The camera of a toy quadcopter tilts by 30°, and its flat ribbon, 5.4 mm wide and 0.15 mm thick, rolls with it. This part holds the ribbon against the underside of a circuit board, so that tilting and knocks do not pull at the ribbon's socket. From the socket's mouth the board runs on for 6.0 mm to its edge, and a screw head 2.5 mm across sits 3.4 mm out and 5.9 mm to one side of the ribbon's centre line. It goes on by hand after the ribbon is plugged in; 200,000 are needed each year.

Self-adhesive PET film does this without a clip or a hole in the board, and it does not stretch as the ribbon rolls. The piece is 8.0 mm wide, so 1.3 mm sticks to the board on each side of the ribbon, and its end stays 0.65 mm clear of the screw head. It is 3.0 mm long, which fits between the socket and the board's edge with room at both ends for placing by hand. At 0.1 mm thick it bends over the ribbon's edges. Die cutting from a roll gives it rounded corners, which are slower to peel.

The model, in CadQuery:

```python
"""Ribbon tape."""

import cadquery as cq

TAPE_W = 8.0
TAPE_L = 3.0
TAPE_T = 0.1
width = TAPE_W
length = TAPE_L
thickness = TAPE_T

result = (
    cq.Workplane("XY")
    .rect(width, length)
    .extrude(thickness)
    .edges("|Z")
    .fillet(1.0)
)
```
